- Fixes a sensor collar to the tail of a drawbar that turns at up to 10,000 rpm. The pin alone sets the collar's position, so there must be no play. Datum: the bar's axis.
- The bar is 28 mm thick and the collar's hub 46 mm across. A 15 mm reamed hole runs square through both, centred on the axis.
- The two holes may be slightly out of line when the pin goes in.
- Nothing may stand out of the hub.
- A 4 mm air passage runs along the bar's axis, straight through the pin's place. Air at 6 bar must still get past.
- Load: only the collar's own inertia, about 0.3 kg. The release piston pushes on the bar itself.
- One per spindle, 300 a year.

A press fit removes the play: the pin is 15.03 mm in 15 mm holes. Each end tapers to 14.5 mm over 3 mm, so the pin enters easily and draws the collar's hole into line with the bar's.

A solid pin would block the air. Its middle is therefore turned down to 8.5 mm over a length of 6 mm. That leaves 3.25 × 6 mm on each side, 39 mm² in all, against 12.6 mm² for the passage itself.

The ends are milled to the hub's 23 mm radius and lie flush with it, so nothing sticks out at speed.

The load is small, so strength doesn't decide the steel. 42CrMo4 is firm enough to be pressed in without scuffing. The pin is turned and its fitting diameter ground, because the fit depends on hundredths of a millimetre.

The part in build123d (millimetres):

```python
"""Collar pin. Z is the pin's axis and X the bar's; they cross at the origin."""

from collections import namedtuple
from build123d import *

Groove = namedtuple("Groove", "mouth root z width")
EDGE = 0.5
COLLAR_HUB_D = 46
PIN_HOLE = 15
PIN_D = 15.03
PIN_LEAD_D, PIN_LEAD_L = PIN_HOLE - EDGE, 3  # a cone at each end draws the two holes into line
PIN_WAIST = Groove(PIN_D, 8.5, -3, 6)  # the air in the bar's passage flows round it


def half_section(outside, inside):
    corners = [*outside, *reversed(inside)]
    with BuildSketch(Plane.XZ) as sketch:
        Polygon(*[(d / 2, z) for d, z, *_ in corners], align=None)
        for d, z, *edge in corners:
            if edge:
                chamfer(sketch.vertices().sort_by_distance((d / 2, z))[0], edge[0])
    return sketch.sketch


def solid_section(*outside):
    return half_section(outside, [(0, z) for d, z, *_ in (outside[0], outside[-1]) if d])


def cut_grooves(*grooves):
    for mouth, root, z, width in grooves:
        low, high = sorted((mouth, root))
        revolve(half_section([(high, z), (high, z + width)], [(low, z), (low, z + width)]), Axis.Z, mode=Mode.SUBTRACT)


with BuildPart() as pin:
    end = COLLAR_HUB_D / 2
    revolve(solid_section((PIN_LEAD_D, -end), (PIN_D, PIN_LEAD_L - end), (PIN_D, end - PIN_LEAD_L), (PIN_LEAD_D, end)), Axis.Z)
    with BuildSketch(Plane.YZ):  # its ends are flush with the collar's hub
        Circle(COLLAR_HUB_D / 2)
    extrude(amount=PIN_D, both=True, mode=Mode.INTERSECT)
    cut_grooves(PIN_WAIST)

result = pin.part
```
